Eight legs carry a 133 g walking toy: four on its front half and four on its rear, which are mirror images in use. One design should serve all eight.

Datum: hip pivot, with x along the thigh to the knee and y toward the leg's back.

1. Hip at (0, 0), knee at (23, 0). A second knee place at (29, -1.1) gives a shorter step.
2. Each pivot is a 3.2 mm stud with two lugs, 5.2 mm across and 1.4 mm wide, with 3.0 mm between seat and lugs. At the hip the lugs lie across a rocker that stays 55° to 125° from the thigh. At the knee they lie along a rod that stays 45° to 100° from it.
3. The foot starts at (58.5, -13) and points 42° below the thigh. It takes a rubber sleeve 12 mm long with a 3.2 mm bore, stretched on by hand.
4. Load: 0.84 N at the foot; about 300 N mm of bending at the knee in a jam.
5. 800,000 a year.

One part for both ends of the toy has to work with either face outward, so the leg is symmetrical about its middle plane. That plane is also the parting plane of a simple two-part mould, in ABS.

The web is 1.8 mm thick. It is about 9 mm deep round the knee, where the bending peaks, and tapers to 4.2 mm at the foot. Across the knee hole the section modulus is about 26 mm³, so a jam gives about 12 MPa. A low rib runs down both faces.

The three eyes are 7.6 mm across and 2.8 mm thick, for 0.2 mm of end play. Their keyholes are turned so that they can't release in a step: 90° to the thigh at the hip, which needs rocker and thigh in line, and 140° at both knee places, 40° beyond the rod's range.

The toe is a 3.6 mm peg, 11.4 mm long, with a rounded end. It stretches the sleeve's bore by 0.4 mm, and friction holds it.

The part in build123d (millimetres):

```python
"""Leg."""

import cmath
import math
from build123d import *

PLAY = 0.2  # running clearance across a pivot, and a link's whole end play on it
WEB = 1.8
BOSS_T = 2.8
EYE_D, BEAD_D = 7.6, 8.2  # an eye, and the web that runs round it
EDGE_R = 0.4
STUD_D = 3.2
LUG_SPAN = 5.2
LUG_W = 1.4
HIP_KEY, KNEE_KEY = 90, 140  # keyways of the leg, clear of the working angles
KNEE = 23
SHORT_KNEE = 29 - 1.1j  # second knee hole, for the short stride
ANKLE = 58.5 - 13j
FOOT_ANGLE = -42
LEG_BACK = [(0, 3.7), (12, 5.2), (24, 4.5), (36, 1.6), (48, -3.9)]
LEG_BELLY = [(0, -3.7), (12, -3.9), (24, -4.5), (36, -6.5), (48, -10.1)]
LEG_RIB = [(0, 0), (12, 0.6), (24, 0), (36, -2.5), (48, -7)]
ANKLE_W = 4.2
RIB_W, RIB_T = 1.6, 2.5
TOE_D, TOE_L = 3.6, 11.4


def unit(degrees):
    return cmath.rect(1, math.radians(degrees))


def xy(p):
    return p.real, p.imag


ON_BASE = (Align.CENTER, Align.CENTER, Align.MIN)


def keyhole(at, angle):
    with BuildSketch() as hole:
        with Locations(at):
            Circle((STUD_D + PLAY) / 2)
            SlotOverall(LUG_SPAN + 2 * PLAY, LUG_W + 1.5 * PLAY, rotation=angle)
    return hole.sketch


def link_boss(at, d, thickness=BOSS_T):
    with BuildPart() as boss:
        with Locations(at):
            Cylinder(d / 2, thickness)
        fillet(boss.edges().filter_by(GeomType.CIRCLE), EDGE_R)
    return boss.part


foot = unit(FOOT_ANGLE)
back, belly = xy(ANKLE + 0.5j * ANKLE_W * foot), xy(ANKLE - 0.5j * ANKLE_W * foot)
knees = [(KNEE, 0), xy(SHORT_KNEE)]
with BuildPart() as leg:
    with BuildSketch():
        with BuildLine():
            Spline(*LEG_BACK, back)
            Spline(*LEG_BELLY, belly)
            Line(back, belly)
            Line(LEG_BACK[0], LEG_BELLY[0])
        make_face()
    extrude(amount=WEB / 2, both=True)
    fillet(leg.edges().filter_by(GeomType.BSPLINE), EDGE_R)
    with BuildSketch():  # rib on both faces
        with BuildLine():
            sides = [Spline(*[(x, y + side * RIB_W / 2) for x, y in LEG_RIB], xy(ANKLE + 0.5j * side * RIB_W * foot)) for side in (1, -1)]
            for end in (0, 1):
                Line(sides[0] @ end, sides[1] @ end)
        make_face()
    extrude(amount=RIB_T / 2, both=True)
    add(link_boss((0, 0), BEAD_D, WEB))
    add([link_boss(at, EYE_D) for at in ((0, 0), *knees)])
    with BuildPart() as toe:
        with Locations(Plane(xy(ANKLE), z_dir=(*xy(foot), 0))):
            Cylinder(TOE_D / 2, TOE_L, align=ON_BASE)
        fillet(toe.faces().sort_by(Axis.X)[-1].edges(), 0.4 * TOE_D)
    for hole in (keyhole((0, 0), HIP_KEY), *(keyhole(at, KNEE_KEY) for at in knees)):
        extrude(hole, BOSS_T, both=True, mode=Mode.SUBTRACT)

result = leg.part
```
